A 480 V breaker in a moulded case, 76.2 mm wide and 160 high without its end ribs, is bolted to two earthed steel supports, and a flat insulator has to fill the 1.5 mm between its back and them. From the middle of that back (x right, y up), four M4 screws pass at x ±12.7, y ±60, the supports cover x -46 to 39 at y -68 to -46 and again at y 52 to 74, and two steel screw heads lie 0.6 mm deep in the case at x 0, y -9 and 1. It is clamped by the four screws, in air of 40 °C near terminals that may reach 90 °C; 4,000 are needed a year.

One sheet covers both supports and also the two screw heads in the middle of the case, which separate strips would leave bare toward the steel behind. It measures 102 x 154 mm and reaches past the supports on every side: 15 mm at the left, 2 at the right, 4 below and 8 above.

Vulcanised fibre insulates and stays hard under the screws. A soft rubber sheet would creep, and the breaker would work loose. The 1.5 mm thickness fills the gap that the supports leave.

The shape is flat with four round holes, so a steel-rule die cuts it in one stroke, at little tool cost for 4,000 a year. The holes are 4.5 mm, which gives the M4 screws 0.25 mm of play all round.

The part in FreeCAD (millimetres):

```python
"""Insulating sheet."""

import FreeCAD as App
import Part
from FreeCAD import Vector

M4 = 4
CLEAR = {M4: 4.5}
POLE = 25.4
MOUNT_Y = 60
MOUNTS = [(i * POLE / 2, j * MOUNT_Y) for j in (1, -1) for i in (-1, 1)]
SHEET, SHEET_T = (-61, 41, -72, 82), 1.5

u0, u1, v0, v1 = SHEET
sheet = Part.makeBox(u1 - u0, v1 - v0, SHEET_T, Vector(u0, v0, 0))
corners = [e for e in sheet.Edges if e.BoundBox.ZLength > SHEET_T / 2]
sheet = sheet.makeFillet(1, corners)

holes = [Part.makeCylinder(CLEAR[M4] / 2, SHEET_T + 2, Vector(x, y, -1)) for x, y in MOUNTS]
sheet = sheet.cut(holes)

result = sheet
Part.show(result)
```
